Keeps the front wheel's spray off the rider of a kick scooter. It turns with the fork. The axle is the datum; angles run upward from the rearward line square to the steering axis.

- Tyre: 145 mm in diameter, 23 mm wide. Leave at least 4 mm for grit.
- Cover at least 90 degrees of the tyre, including its top.
- Fork: legs 42 mm apart inside. The crown's underside is 89.5 mm up, with an M3 thread 6 mm ahead of the axle, reached from below before the wheel goes in.
- Behind the wheel stand two hinge plates, 16 to 20 mm either side of the middle, with rims of 69 mm radius about a pivot 147 mm from the axle at 22 degrees. The guard must pass them, also when the scooter is folded, with the wheel turned either way.
- Shoes and kerbs will knock it.
- 40,000 a year.

Polypropylene bends under a kick and springs back, and one injection moulding makes the whole guard with a 2 mm wall.

The shell's outside radius is 79.5 mm, which leaves 5 mm over the tyre. It runs from 24 to 128 degrees, so it covers 104 degrees. The rear end stops there because of the hinge plates. With the scooter folded and the wheel turned, I estimate about 1 mm of clearance to them, to be tested on the first parts. The skirts reach in to 55 mm from the axle and are 41 mm apart outside, 0.5 mm inside each fork leg. Their lower corners have an 18 mm radius.

About 10 mm remains between shell and crown. A hollow turret moulded on the shell fills it, so the screw pulls against a firm seat and needs no loose spacer. The turret is 7.4 mm wide inside, enough for a 7 mm washer, and widens downward by 3 degrees a side to leave the mould.

CAD program (FreeCAD, mm):

```python
"""Mudguard."""

from math import atan2, cos, hypot, pi, radians, sin, tan
import FreeCAD as App
import Part
from FreeCAD import Vector


def away(r, angle):
    return Vector(r * cos(radians(angle)), GUARD_W, r * sin(radians(angle)))


DROPOUT_T = 3
FORK_OFFSET = 12
CROWN_Z = 92.5
GUARD_R, GUARD_SKIRT, GUARD_W, GUARD_WALL, GUARD_ARC = 79.5, 55, 41, 2, (24, 128)
GUARD_SCREW_X, TURRET_R = -18, 5.7


def guard_body(inset):
    """The mudguard's outside, or with its wall as the inset the room in it."""
    skirt, top = GUARD_W / 2 + 1 - inset, GUARD_W / 2 - 2.6 - inset
    low, high = GUARD_SKIRT - 10, GUARD_R - inset

    # rounded corners, tangent to the top and to the sloping sides
    r = 16 - inset
    half = (pi / 2 - atan2(skirt - top, high - low)) / 2
    x, y = high - r, top - r * tan(half)
    upper = [Vector(x + r * cos(a), y + r * sin(a), 0) for a in (0, half, 2 * half)]
    lower = [Vector(p.x, -p.y, 0) for p in reversed(upper)]

    sides = Part.makePolygon([upper[2], Vector(low, skirt, 0), Vector(low, -skirt, 0), lower[0]])
    section = Part.Wire(
        sides.Edges
        + [
            Part.Arc(*lower).toShape(),
            Part.LineSegment(lower[2], upper[0]).toShape(),
            Part.Arc(*upper).toShape(),
        ]
    )
    body = Part.Face(section).revolve(Vector(0, 0, 0), Vector(0, -1, 0), 180)
    turret = Part.makeCone(  # turret up to the crown
        TURRET_R - inset + 18 * tan(radians(3)),
        TURRET_R - inset,
        18,
        Vector(FORK_OFFSET + GUARD_SCREW_X, 0, CROWN_Z - DROPOUT_T - inset - 18),
    )
    return body.fuse(turret)


def guard_side():
    start, end = GUARD_ARC
    middle = (start + end) / 2
    outline = Part.Wire([
        Part.LineSegment(away(GUARD_SKIRT, start), away(GUARD_R + 20, start)).toShape(),
        Part.Arc(away(GUARD_R + 20, start), away(GUARD_R + 20, middle), away(GUARD_R + 20, end)).toShape(),
        Part.LineSegment(away(GUARD_R + 20, end), away(GUARD_SKIRT, end)).toShape(),
        Part.Arc(away(GUARD_SKIRT, end), away(GUARD_SKIRT, middle), away(GUARD_SKIRT, start)).toShape(),
    ])
    side = Part.Face(outline).extrude(Vector(0, -2 * GUARD_W, 0))
    corners = [
        e for e in side.Edges
        if e.BoundBox.YLength > GUARD_W
        and hypot(e.CenterOfMass.x, e.CenterOfMass.z) < GUARD_SKIRT + 1
    ]
    return side.makeFillet(18, corners)


screw_hole = Part.makeCylinder(3.5 / 2, 100, Vector(FORK_OFFSET + GUARD_SCREW_X, 0, 0))

result = (
    guard_body(0)
    .cut(guard_body(GUARD_WALL))
    .common(guard_side())
    .cut(screw_hole)
)
Part.show(result)
```
